In a clockwork walker, the top of each leg slides 1.5 mm up and down and rocks 4.3° each way on a fixed guide; with two in each robot, 200,000 are needed a year. Taking the outer face of the motor plate as zero, the plate is 0.5 mm thick with a 3.2 mm hole, the leg outside it is 0.5 mm thick with a slot 3.9 mm wide and 7.5 mm long, and its side play must come out at 0.2 mm without adjustment. A loose 2 mm rod runs through on the same axis and is pushed in from outside, the leg's flanges leave 12.2 mm across, and a knock at the foot can pull the guide outward with 14 N.

One piece has to be pivot, side stop and bearing for the rod, so it is a hollow shoulder rivet, headed and pierced in brass, which runs well against a steel leg and a steel rod.

The shoulder is 3.8 mm in diameter, 0.1 mm less than the slot, and 0.7 mm high. With a 0.5 mm leg that leaves the 0.2 mm of side play, and nobody has to set it.

The head, 6.5 mm across and 0.6 mm thick, overlaps the slot by 1.3 mm on each side and clears the flanges.

A 3.1 mm tail passes through the plate and is rolled out to 3.9 mm behind it. The 14 N pull shears π × 3.1 × 0.3 = 2.9 mm² of lip, about 5 MPa.

The bore is 2.1 mm, with a 0.4 mm chamfer at the head where the rod enters.

CAD program (FreeCAD, mm):

```python
"""Leg guide. Riveted home on its shoulder, which sets the leg's side play; the shoulder rod floats in its bore."""

import FreeCAD as App
import Part
from FreeCAD import Vector

ROD_D = 2
CAP_LIP_H = 0.3
RUN = 0.1  # play of a pivot in a pierced hole
GUIDE_D, GUIDE_HEAD_D, GUIDE_HEAD_H, GUIDE_TAIL_D, GUIDE_LIP_D = 3.8, 6.5, 0.6, 3.1, 3.9  # a hollow shoulder rivet in each motor plate
LEG_ROOM = 0.7  # between the faces that guide a leg
PLATE_T = 0.5
PIVOT_POINT = 0.4
GUIDE_BORE = ROD_D + RUN
GUIDE_TAIL = CAP_LIP_H * (GUIDE_LIP_D**2 - GUIDE_BORE**2) / (GUIDE_TAIL_D**2 - GUIDE_BORE**2)  # the lip before it is rolled over


def guide_profile(staked):
    bore, tail, top = GUIDE_BORE / 2, GUIDE_TAIL_D / 2, LEG_ROOM + GUIDE_HEAD_H
    end = -PLATE_T - (CAP_LIP_H if staked else GUIDE_TAIL)
    lip = [(GUIDE_LIP_D / 2, end), (GUIDE_LIP_D / 2, -PLATE_T), (tail, -PLATE_T)] if staked else [(tail, end)]
    return [(bore, end), *lip, (tail, 0), (GUIDE_D / 2, 0), (GUIDE_D / 2, LEG_ROOM), (GUIDE_HEAD_D / 2, LEG_ROOM), (GUIDE_HEAD_D / 2, top), (bore + PIVOT_POINT, top), (bore, top - PIVOT_POINT)]


staked = True
profile = guide_profile(staked)

points = [Vector(r, 0, z) for r, z in profile]
face = Part.Face(Part.makePolygon(points + points[:1]))
body = face.revolve(Vector(0, 0, 0), Vector(0, 0, 1), 360)

result = body
Part.show(result)
```
